We need the housing that carries a drone's motor on the end of its arm. Datum: rotor axis and arm axis, z up, x outward, sizes in mm.

The arm is a 40 mm carbon tube that ends at x -50; a rubber plug in its end stands out 2 mm further. A separate cap closes over it from above with M3 screws at x -93 and -82, y ±25.2. The tube has a 4 mm hole in its underside at x -75, for keeping the motor upright.

The motor's foot, 46 across, stands at z 12 and has four M3 threads on a 19.5 radius, on the diagonals. Its lower bearing needs a 21.5 opening beneath it.

Under the motor goes a speed controller, 52 × 42 × 17, with M3 ears at y ±26, whose upper faces lie 7 below its top. It must shed its heat into this part. Leads pass from the tube to the controller and up to the motor. An 87 mm lid closes the underside at z -14, with four M3 screws on a 35.5 radius, on the diagonals.

Lift is 150 N, torque 5.2 N m. Outdoors, sprayed; 6,000 a year.

Heat decides the material: the controller has no other way to cool, so the housing is aluminium. At 6,000 a year, die-casting in A380 gives the thin shell and the tube's bed in one shot. It is painted against the spray.

The body is an 88 mm drum with a 3 mm deck. Two screws hold the controller against the deck's underside, on heat paste, and the motor's foot stands on top. The paste is needed: the ears meet their bosses just as the case meets the deck, so casting error can leave a gap. Less the bearing's opening and four 7.8 mm countersinks, the case faces 2184 - 363 - 191 = 1630 mm² of deck. At 0.2 mm, paste of 1 W/(m K) adds 0.0002 m / (1 W/(m K) × 0.00163 m²) = 0.12 K/W, which is little. Countersunk holes let the motor's screws come up from below.

A half-round bed with 3 mm of wall runs inboard to x -100. At the middle of the tube's grip, lift makes 150 N × 75 mm = 11 N m. The face stops 0.15 mm short of the arm's axis, so that the cap squeezes the tube before metal meets metal. A boss under the bed takes a 4 mm dowel for the tube's hole.

The die parts at that face, with mostly 2° of draft each way. A slot 16 mm wide lets the leads through. Threads and the dowel's hole are machined afterwards.

CAD program (CadQuery, mm):

```python
"""Pod base."""

from math import cos, radians, sin, tan
import cadquery as cq

WALL = 3
CLEAR_3 = 3.4
ARM_D = 40
POD_D = 88
POD_TOP = 12
POD_DECK = 3
POD_BOTTOM = -14
CAST_DRAFT = 2
TUBE_END = -48
CLAMP_END = -100
CLAMP_HALF = 30
CLAMP_GAP = 0.15
CLAMP_FLANGE = 4
CLAMP_BOSS = 10
CLAMP_SCREWS = [(x, y) for x in (-93, -82) for y in (-25.2, 25.2)]
POD_PIN_X, POD_PIN_Z, POD_PIN = -75, -25.5, (4, 8)  # an ISO 2338 dowel keeps the motor upright on its tube
CONTROLLER_EAR_Y = 26
CONTROLLER_EAR_Z = (0, 2)
POD_SCREW_R = 35.5
CARRIER_SCREW_R = 19.5
CARRIER_SINK = 0.5
LIP_D = 21.5


def rectangle(x0, y0, x1, y1):
    return [(x0, y0), (x1, y0), (x1, y1), (x0, y1)]


def around(radius, count, start=45):
    return [(radius * cos(radians(start + 360 * k / count)), radius * sin(radians(start + 360 * k / count))) for k in range(count)]


def inset(points, by):
    """The polygon with each side moved inward."""
    sides = list(zip(points, [*points[1:], points[0]]))
    hand = 1 if sum(a[0] * b[1] - b[0] * a[1] for a, b in sides) > 0 else -1
    inward = [cq.Vector(a[1] - b[1], b[0] - a[0]).normalized() * hand for a, b in sides]
    moved = [cq.Vector(*p) + (m + n) * (by / (1 + m.dot(n))) for p, m, n in zip(points, [inward[-1], *inward], inward)]
    return [(p.x, p.y) for p in moved]


def prism(points, z0, z1, draft):
    """The polygon at z0, extruded to z1; it narrows by the draft, or widens if that is negative."""
    far = inset(points, abs(z1 - z0) * tan(radians(draft)))
    return (
        cq.Workplane("XY", origin=(0, 0, z0))
        .polyline(points).close()
        .workplane(offset=z1 - z0)
        .polyline(far).close()
        .loft(ruled=True)
    )


def pegs(points, z0, z1, d, draft):
    """Upright bosses or holes of diameter d at z0."""
    height = abs(z1 - z0)
    cone = cq.Solid.makeCone(d / 2, d / 2 - height * tan(radians(draft)), height, cq.Vector(0, 0, 0), cq.Vector(0, 0, z1 - z0))
    return cq.Workplane("XY", origin=(0, 0, z0)).pushPoints(points).eachpoint(cone)


def bores(points, z, d, depth):
    """Straight upright holes that start at z."""
    return cq.Workplane("XY", origin=(0, 0, z)).pushPoints(points).circle(d / 2).extrude(depth)


CLAMP_PLAN = [(CLAMP_END, -CLAMP_HALF), (-76, -CLAMP_HALF), (-68, -26), (TUBE_END + 2, -26), (TUBE_END + 2, 26), (-68, 26), (-76, CLAMP_HALF), (CLAMP_END, CLAMP_HALF)]


def half_shell(d, x0, x1, lean):
    """Half a cylinder along the arm, below the clamp's gap; its ends lean in for draft."""
    cylinder = cq.Workplane("YZ", origin=(x0 - 2, 0, 0)).circle(d / 2).extrude(x1 - x0 + 4)
    return cylinder.intersect(prism(rectangle(x0, -40, x1, 40), -CLAMP_GAP, -30, lean))


neck = [(-60, -26), (-44, -29), (-28, -33), (-28, 33), (-44, 29), (-60, 26)]
centre = [(0, 0)]
pod_screws = around(POD_SCREW_R, 4)
carrier_screws = around(CARRIER_SCREW_R, 4)
ears = [(0, CONTROLLER_EAR_Y), (0, -CONTROLLER_EAR_Y)]
deck = POD_TOP - POD_DECK

# pod and clamp
base = (
    pegs(centre, -CLAMP_GAP, POD_TOP, POD_D, CAST_DRAFT)
    .union(pegs(centre, -CLAMP_GAP, POD_BOTTOM, POD_D, CAST_DRAFT))
    .union(half_shell(ARM_D + 2 * WALL, CLAMP_END, TUBE_END + 4, CAST_DRAFT))
    .union(prism(CLAMP_PLAN, -CLAMP_GAP, -CLAMP_FLANGE, 1))
    .union(prism(neck, -CLAMP_GAP, -CLAMP_FLANGE, CAST_DRAFT))
    .union(prism(rectangle(TUBE_END + 1, -17, -36, 17), -CLAMP_GAP, POD_BOTTOM, CAST_DRAFT))
    .union(pegs(CLAMP_SCREWS, -CLAMP_GAP, -CLAMP_BOSS, 8.4, CAST_DRAFT))
    .union(pegs([(POD_PIN_X, 0)], -ARM_D / 2, POD_PIN_Z, 10, CAST_DRAFT))
    .cut(pegs(centre, POD_BOTTOM, deck, POD_D - 5, CAST_DRAFT + 0.3))
    .cut(half_shell(ARM_D, CLAMP_END - 4, TUBE_END + 0.7, CAST_DRAFT))
)

# screw bosses, with ribs to the wall
base = (
    base
    .union(pegs(pod_screws, POD_BOTTOM, POD_TOP - 1, 6, -CAST_DRAFT))
    .union(pegs(ears, CONTROLLER_EAR_Z[1], POD_TOP - 1, 6.5, -CAST_DRAFT))
)
rib = prism(rectangle(POD_SCREW_R, -1.5, POD_D / 2 - 2, 1.5), POD_BOTTOM, POD_TOP - 1, -CAST_DRAFT)
for angle in (45, 135, 225, 315):
    base = base.union(rib.rotate((0, 0, 0), (0, 0, 1), angle))

# lead slot and lip
base = (
    base
    .cut(prism(rectangle(TUBE_END - 1, -8, -32, 8), -10.5, POD_TOP + 1, -CAST_DRAFT))
    .cut(pegs(centre, POD_TOP, deck, LIP_D, 3))
)

# holes that are drilled after casting
sink_d = 6.8 + 2 * CARRIER_SINK
base = (
    base
    .cut(bores(CLAMP_SCREWS, -CLAMP_GAP, 3, -(CLAMP_BOSS + 1)))
    .cut(bores(pod_screws, POD_BOTTOM, 2.5, POD_TOP - POD_BOTTOM + 1))
    .cut(bores(pod_screws, POD_BOTTOM, 3, 8))
    .cut(bores(carrier_screws, deck, CLEAR_3, POD_DECK + 2))
    .cut(pegs(carrier_screws, deck, deck + (sink_d - CLEAR_3) / 2, sink_d, 45))
    .cut(bores([(POD_PIN_X, 0)], POD_PIN_Z, POD_PIN[0] - 0.02, POD_PIN[1]))
)

# blind M3 threads for the controller's ears
tapped = (
    cq.Workplane("XZ")
    .polyline([(0, 0), (1.5, 0), (1.5, 6.8), (1.25, 6.8), (1.25, 8.3), (0.125, 8.975), (0, 8.975)])
    .close()
    .revolve(360, (0, 0, 0), (0, 1, 0))
)
for x, y in ears:
    base = base.cut(tapped.translate((x, y, CONTROLLER_EAR_Z[1])))

result = base
```
